A drip pan hangs below a robot gripper's frame, and this piece carries its rear edge from the rear rail. Datum: the rail's outer face and its top edge, at the piece's mid-length.

- The rail has a slot for M6 slot nuts, 60 mm below its top. Its face ends 80 mm below the top.
- The pan's upright wall has its inner face 62 mm out from the rail. Two M5 screws come through it from outside, 151 mm below the rail's top and 48 mm either side of the middle.
- The pan's floor lies 163.5 mm below the rail's top.
- Load: 53 N downwards at the pan's wall in an emergency stop; sag there below 2 mm.
- Nothing may stand above the rail.
- The rail screws must be reachable from outside.
- 12 a year.

A folded strap does this without tooling: 2 mm stainless 304, cut by laser and bent twice into a channel that opens downwards. It is 156 mm long, enough for both pan screws. Its back lies level with the rail's top.

The inner leg is 72 mm deep and lies on the rail, with two M6 holes on the slot's line. The outer leg reaches down 161 mm, 2.5 mm short of the pan's floor, and has two 7 mm holes for M5 rivet nuts, since 2 mm of sheet is too thin to thread.

The load's moment is 53 × 62 = 3,290 N mm. Across 156 × 2 mm, less the two screw holes, that is 35 MPa, and the sag comes to about 0.8 mm. The lower edge of the inner leg bears on the rail 12 mm below the screws, so they share about 270 N.

Two 14 mm holes in the outer leg let a driver through to the rail screws.

The part in CadQuery (millimetres):

```python
"""Rear hanger. The origin lies level with the rail's top at mid-length, 31 mm out from the rail's outer face; Y points away from the rail and Z up."""

import cadquery as cq

BOTH = (-1, 1)
CLEARANCE = 6.6
RIVET_NUT = 7  # hole of the flush blind rivet nuts
LEAD_IN = 0.4
GRID = 40
TOP = 220
RAIL_Z = TOP - GRID
LOWER_SLOT = RAIL_Z - GRID / 2
STRAP_T = 2
STRAP_OUT = 62
STRAP_H = 161
STRAP_LEG = 72
STRAP_SCREW_X = 30
HANGER_X, HANGER_LENGTH, ACCESS_D = 28, 156, 14
LOW_HANGER_X = -380
PAN_SCREWS_X = (-560, LOW_HANGER_X, -200, -20, 76, 205)
PAN_SCREW_Z = 69


def channel(width, t, first, second, length):
    """A sheet bent twice at an inner radius of t: its back lies on z = 0, centred, and its legs hang down."""
    w = width / 2
    return (
        cq.Workplane("YZ")
        .moveTo(-w, -first)
        .lineTo(-w, -2 * t)
        .tangentArcPoint((2 * t - w, 0), relative=False)
        .lineTo(w - 2 * t, 0)
        .tangentArcPoint((w, -2 * t), relative=False)
        .lineTo(w, -second)
        .lineTo(w - t, -second)
        .lineTo(w - t, -2 * t)
        .tangentArcPoint((w - 2 * t, -t), relative=False)
        .lineTo(2 * t - w, -t)
        .tangentArcPoint((t - w, -2 * t), relative=False)
        .lineTo(t - w, -first)
        .close()
        .extrude(length / 2, both=True)
    )


ON_HANGER = [x for x in PAN_SCREWS_X if abs(x - HANGER_X) < HANGER_LENGTH / 2]

front = cq.Workplane("XZ", origin=(0, -STRAP_OUT / 2, LOWER_SLOT - TOP))
rear = cq.Workplane("ZX", origin=(0, STRAP_OUT / 2, LOWER_SLOT - TOP))
pan = cq.Workplane("ZX", origin=(0, STRAP_OUT / 2, PAN_SCREW_Z - TOP))

strap = channel(STRAP_OUT, STRAP_T, STRAP_LEG, STRAP_H, HANGER_LENGTH)
strap = (
    strap.copyWorkplane(front)
    .pushPoints([(s * STRAP_SCREW_X, 0) for s in BOTH])
    .hole(CLEARANCE, STRAP_T)
)
# for the driver
strap = (
    strap.copyWorkplane(rear)
    .pushPoints([(0, s * STRAP_SCREW_X) for s in BOTH])
    .hole(ACCESS_D, STRAP_T)
)
strap = (
    strap.copyWorkplane(pan)
    .pushPoints([(0, x - HANGER_X) for x in ON_HANGER])
    .cskHole(RIVET_NUT, RIVET_NUT + 2 * LEAD_IN, 90, STRAP_T)
)

result = strap
```
